This shaft joins a pump's aluminium rotor (0.7 kg) to its bearings and motor magnet, and turns at 60,000 rpm in vacuum. Heights run down from the rotor's lower face.

The rotor ends in a stub 18.05 mm across and 7 long, and may reach 90 °C. A loose washer, 3 mm thick, bears on the shaft's shoulder at 10; its mouth is chamfered to 9.6 mm. Below it come a bearing (13 to 20), spacers and magnet, and a second bearing (59 to 66), all 8 mm in bore. An M6 nut, 7 mm long, clamps them with 3 kN from below, and the shaft must be held still meanwhile. Screw heads stand 15.2 mm from the axis beside the shoulder, from 8 down.

No air may stay trapped. First bending must lie above 1,000 Hz. We need 1,500 a year.

Aluminium grows more than steel, so the shaft grips the stub from outside and tightens as the rotor warms. The cup is 28 mm across, 1.2 mm clear of the screw heads, and bored 18.00 mm for a 0.05 mm shrink. That puts about 120 MPa on the joint and 370 MPa in the cup's wall, and I estimate 490 MPa hot. So I use 420 stainless, turned, hardened and tempered to 30 HRC, which yields near 750.

The cup is 7.5 mm deep for a 7 mm stub, and two 2 mm holes through its floor let the air out. Journal, cup and shoulder are ground together. The shoulder's corner has a 1 mm radius that fits under the washer's chamfer.

The clamp load pulls 3,000/15.9 = 189 MPa in the 4.5 mm thread relief. A 3 mm hexagon in the end takes a key while the nut is turned. I estimate first bending above 1,330 Hz.

The part in FreeCAD (millimetres):

```python
"""Shaft. Tempered at 620 C to 30 HRC: the shrunk cup carries 370 MPa cold and 490 hot, against a yield strength of 750.
Two holes let the air out from under the rotor's stub. A hexagon key holds the shaft while its nut is turned."""

import math

import FreeCAD as App
import Part
from FreeCAD import Vector

EDGE, LEAD = 0.3, 0.8  # broken edges; lead-in of the thread
PITCH = {3: 0.5, 4: 0.7, 5: 0.8, 6: 1, 8: 1.25, 12: 1.5, 18: 1}
ROTOR_Z = 176
ROWS = [  # root diameter, height, angle at the tip, blades, gap below
    (56, 4, 40, 36, 7),
    (54, 4, 40, 36, 7),
    (54, 3.4, 30, 36, 4.4),
    (62, 3.4, 20, 32, 4.4),
    (62, 3.4, 20, 32, 4.4),
    (72, 3.4, 16, 30, 4.4),
    (72, 3.4, 16, 30, 4.4),
    (82, 3.4, 16, 30, 0.6)]
ROW_TOPS = [sum(row[1] + row[4] for row in ROWS[:i]) for i in range(len(ROWS) + 1)]
DISCS = 3
DRAG_PITCH = 11
ROTOR_L = ROW_TOPS[-1] + DISCS * DRAG_PITCH
STUB_D = 18
STUB_L = 7
JOURNAL_D = 8
LOWER_Z = 12
SHAFT_Z = ROTOR_Z - ROTOR_L
SHAFT_CUP_D = 28
SHAFT_CUP_L = 10
SHAFT_M = 6
SHAFT_END_Z = 5
SHAFT_CUP_DEPTH, SHAFT_STEP_Z, SHAFT_RELIEF = STUB_L + 0.5, LOWER_Z + 1.5, 2
UNDERCUT_D, UNDERCUT_L, UNDERCUT_R = 7.6, 2, 1
BLEED_D, BLEED_PCD, SHAFT_KEY, SHAFT_KEY_L, SHAFT_KEY_DRILL = 2, 15, 3, 3, 4


def circle(pcd, count, z=0):
    angles = [2 * math.pi * i / count for i in range(count)]
    return [Vector(pcd / 2 * math.cos(a), pcd / 2 * math.sin(a), z) for a in angles]


def half_section(*corners):
    """The face that is revolved about z. A corner is (diameter, z) or (diameter, z, chamfer)."""
    points, outline = [Vector(c[0] / 2, 0, c[1]) for c in corners], []
    for i, (corner, p) in enumerate(zip(corners, points)):
        neighbours = points[i - 1], points[(i + 1) % len(points)]
        outline += [p + (q - p).normalize() * corner[2] for q in neighbours] if corner[2:] else [p]
    return Part.Face(Part.makePolygon(outline + outline[:1]))


def relief(m):
    """Diameter of the groove that a thread runs out into."""
    return m - 1.5 * PITCH[m]


collar, neck, end = -SHAFT_CUP_L, SHAFT_STEP_Z - SHAFT_Z, SHAFT_END_Z - SHAFT_Z
section = half_section(
    (0, -SHAFT_CUP_DEPTH), (STUB_D, -SHAFT_CUP_DEPTH), (STUB_D, 0, EDGE), (SHAFT_CUP_D, 0, EDGE), (SHAFT_CUP_D, collar, EDGE),
    (UNDERCUT_D, collar), (UNDERCUT_D, collar - 1.5 * UNDERCUT_R), (JOURNAL_D, collar - UNDERCUT_L),
    (JOURNAL_D, neck, EDGE), (relief(SHAFT_M), neck), (relief(SHAFT_M), neck - SHAFT_RELIEF), (SHAFT_M, neck - SHAFT_RELIEF),
    (SHAFT_M, end, LEAD), (SHAFT_KEY, end, EDGE), (SHAFT_KEY, end + SHAFT_KEY_DRILL), (0, end + SHAFT_KEY_DRILL))
shaft = section.revolve(Vector(0, 0, 0), Vector(0, 0, 1), 360)
undercut = [e for e in shaft.Edges if isinstance(e.Curve, Part.Circle)
            and abs(e.Curve.Radius - UNDERCUT_D / 2) < 1e-4 and abs(e.Curve.Center.z - collar) < 1e-4]
shaft = shaft.makeFillet(UNDERCUT_R, undercut)

for p in circle(BLEED_PCD, 2, end):
    shaft = shaft.cut(Part.makeCylinder(BLEED_D / 2, -end, p))

hexagon = circle(SHAFT_KEY / math.cos(math.pi / 6), 6, end)
key = Part.Face(Part.makePolygon(hexagon + hexagon[:1])).extrude(Vector(0, 0, SHAFT_KEY_L))
shaft = shaft.cut(key).removeSplitter()

result = shaft
Part.show(result)
```
